- Pulls round work, or a dresser's shank, down into a V-block. It slides on from the front and comes off by hand.
- Datum: the V's apex. The block is 40 mm wide, and its top is 18 mm up, with 0.5 mm chamfers.
- Flank grooves in the block: 5 mm wide, 3.5 mm deep, centred 2 mm above and 11 mm below the apex. The lower pair is for small work.
- Tops to press on: 4.8 mm up for the smallest work, 36.2 mm for the largest, 21 mm for the dresser.
- Screw: M6 x 40, threaded to the head.
- Force: 2 kN in use, 6 kN if overtightened.
- Length along the block: 25 mm at most.
- Grit and coolant, frequent handling.
- 300 a year.

The clamp is a ring open at the bottom, so that screw and hooks pull in one plane. It is milled from flat bar of 42CrMo4 as one outline, 20 mm wide, tapped, hardened and tempered, then blackened.

The 48 mm bore clears the block's chamfered corners even when the hooks are in the lower grooves. The crown is 9 mm thick, one and a half screw diameters of thread. In the upper grooves its inside lies 39 mm above the apex, which lets 36.2 mm work in; in the lower ones the screw reaches the smallest.

The hooks are 4.6 mm thick for the 5 mm grooves and reach 3 mm in. Their inner corners are rounded to 2.5 mm, because the pull bends the ring most there. I estimate 430 MPa at 6 kN, still to be tested; that load is why the ring is hardened. The sides are 6 mm thick at the ring's centre and thin to 4.4 mm at these corners, where the outside curves in but the opening must stay wide enough to clear the block.

The part in CadQuery (millimetres):

```python
"""Ring clamp.

The origin is the ring's centre, with y up and z along the block. It lies 18 above the V's apex
with the hooks in the upper grooves, and 5 above it in the lower ones.
"""

import cadquery as cq

M6 = 6
WAY_W = 40
V_TOP = 18
FLANK_GROOVES = (2, -11)
FLANK_W = 5
RING_D = 60
RING_ID = 48
RING_W = 20
HOOK_T, HOOK_GAP, HOOK_R, CROWN_T, CROWN_R = 4.6, 34, 2.5, 9, 12
HOOK_Y = FLANK_GROOVES[0] + FLANK_W / 2 - V_TOP

foot = WAY_W / 2 + HOOK_R
opening = (
    cq.Workplane("XY")
    .circle(RING_ID / 2)
    .extrude(RING_W / 2, both=True)
    .intersect(
        cq.Workplane("XY").box(
            RING_D, RING_D / 2 - CROWN_T, RING_W, centered=(True, False, True)
        )
    )
    .edges("|Z and >Y")
    .fillet(CROWN_R)
    .union(
        cq.Workplane("XY")
        .polyline([(-RING_ID / 2, 0), (-foot, HOOK_Y), (foot, HOOK_Y), (RING_ID / 2, 0)])
        .close()
        .extrude(RING_W / 2, both=True)
    )
    .edges("|Z and <Y")
    .fillet(HOOK_R)
    .union(
        cq.Workplane("XY")
        .center(0, -RING_D / 2)
        .rect(HOOK_GAP, RING_D)
        .extrude(RING_W / 2, both=True)
    )
)

below = (
    cq.Workplane("XY")
    .center(0, HOOK_Y - HOOK_T - RING_D / 2)
    .rect(RING_D, RING_D)
    .extrude(RING_W / 2, both=True)
)

screw_hole = (
    cq.Workplane("XZ", origin=(0, RING_D / 2, 0))
    .circle(M6 / 2)
    .extrude(RING_D / 2)
)

ring = (
    cq.Workplane("XY")
    .circle(RING_D / 2)
    .extrude(RING_W / 2, both=True)
    .cut(opening)
    .cut(below)
    .cut(screw_hole)
)

result = ring
```
